A welding torch stands on a short rail, and this part carries that rail along a 25.4 mm square guide rail. Origin: the guide rail's centre, x along it, z up.

Bearing pads, already designed and shimmed, put their backing faces at y = ±15.2 and z = 15.2. They are 47.6 mm long, and each takes M4 screws at x = ±12.7. Tongues on the side pads run in the guide rail's slots at z = 0, and keep this part from tipping or lifting off when the torch hangs out beyond the pads. A 1/4 inch brake screw enters at x = 0, z = 0, and the user may want it on either side.

The torch rail's underside is at z = 23.5 and its side face at y = 14. That face has M5 threads at x = ±12.7, z = 31.5. It covers the top pad's screws.

Worst load is 5 N of torch and lead, 131 mm along x from the middle. Stay above z = -12.7, where a cross bar passes. Ten a year, near heat and spatter.

A channel open at the bottom can hold pads on three sides of the guide rail and clear the cross bar. At ten a year no die for a special profile pays, so I mill it from 6061 bar.

The length is 47.6 mm, to back the pads fully. The load's moment is only 5 x 0.131 = 0.66 N m. The side walls are 4.5 mm thick, enough for countersunk M4 heads, and end at z = -11.5, which leaves 1.2 mm over the bar.

The top is 8.3 mm thick and meets the torch rail's underside directly. Its screws are sunk a further 0.7 mm, so the rail sits flat over them.

One wall rises to z = 39.5 as a 5.7 mm flange. Two M5 screws through it pull the torch rail sideways against a machined face. A 6.8 mm hole through both walls lets the brake screw fit on either side.

The model, in build123d:

```python
"""Carriage."""

from build123d import *

M2, M3, M4, M5 = (2, 0.4, 1.6), (3, 0.5, 2.5), (4, 0.7, 3.3), (5, 0.8, 4.2)
UNC = (6.35, 1.27, 5.1)  # 1/4-20
CLEAR = {M2: 2.4, M3: 3.4, M4: 4.5, M5: 5.5, UNC: 6.8}
SINK = {M2: 4.5, M4: 9}  # countersinks
RAIL = 25.4
CARRIAGE_L = 47.6
CARRIAGE_CORNER = 0.8
CARRIAGE_WALL, CARRIAGE_TOP, CARRIAGE_SKIRT = 4.5, 23.5, 11.5  # from the rail's centre
CARRIAGE_FLANGE_T, CARRIAGE_FLANGE_TOP = 5.7, 39.5
PAD_T = 2.2
PAD_SCREWS = 12.7
TOP_SCREW_SUNK = 0.7
SHIM_T = 0.3  # changed for a thicker or thinner one to take up the play
CARRIAGE_IN = RAIL / 2 + PAD_T + SHIM_T
CARRIAGE_OUT = CARRIAGE_IN + CARRIAGE_WALL
TORCH_RAIL_SCREW_Z = 8


def facing(origin, way):
    """A place on a face whose outward normal is way."""
    return Plane(origin, z_dir=way).location


PAD_HOLES = (-PAD_SCREWS, PAD_SCREWS)
CARRIAGE_SECTION = [(-CARRIAGE_OUT, -CARRIAGE_SKIRT), (-CARRIAGE_IN, -CARRIAGE_SKIRT), (-CARRIAGE_IN, CARRIAGE_IN), (CARRIAGE_IN, CARRIAGE_IN), (CARRIAGE_IN, -CARRIAGE_SKIRT),
                    (CARRIAGE_OUT, -CARRIAGE_SKIRT), (CARRIAGE_OUT, CARRIAGE_FLANGE_TOP), (CARRIAGE_OUT - CARRIAGE_FLANGE_T, CARRIAGE_FLANGE_TOP),
                    (CARRIAGE_OUT - CARRIAGE_FLANGE_T, CARRIAGE_TOP), (-CARRIAGE_OUT, CARRIAGE_TOP)]


def carriage_section():
    with BuildSketch() as section:
        Polygon(*CARRIAGE_SECTION, align=None)
        fillet([v for v in section.vertices() if abs(v.X) > CARRIAGE_OUT - 0.1 or v.Y > CARRIAGE_FLANGE_TOP - 0.1], CARRIAGE_CORNER)
    return section.sketch


with BuildPart() as carriage:
    extrude(Plane.YZ * carriage_section(), amount=CARRIAGE_L / 2, both=True)
    with Locations(*[facing((x, way * CARRIAGE_OUT, 0), (0, way, 0)) for x in PAD_HOLES for way in (-1, 1)]):
        CounterSinkHole(CLEAR[M4] / 2, SINK[M4] / 2, CARRIAGE_IN, 90)
    with Locations(*[(x, 0, CARRIAGE_TOP) for x in PAD_HOLES]):
        CounterSinkHole(CLEAR[M4] / 2, SINK[M4] / 2 + TOP_SCREW_SUNK, CARRIAGE_IN, 90)
    with Locations(facing((0, 0, 0), (0, 1, 0))):
        Hole(CLEAR[UNC] / 2)  # the brake screw fits on either side
    with Locations(*[facing((x, CARRIAGE_OUT, CARRIAGE_TOP + TORCH_RAIL_SCREW_Z), (0, 1, 0)) for x in PAD_HOLES]):
        Hole(CLEAR[M5] / 2, CARRIAGE_IN)

result = carriage.part
```
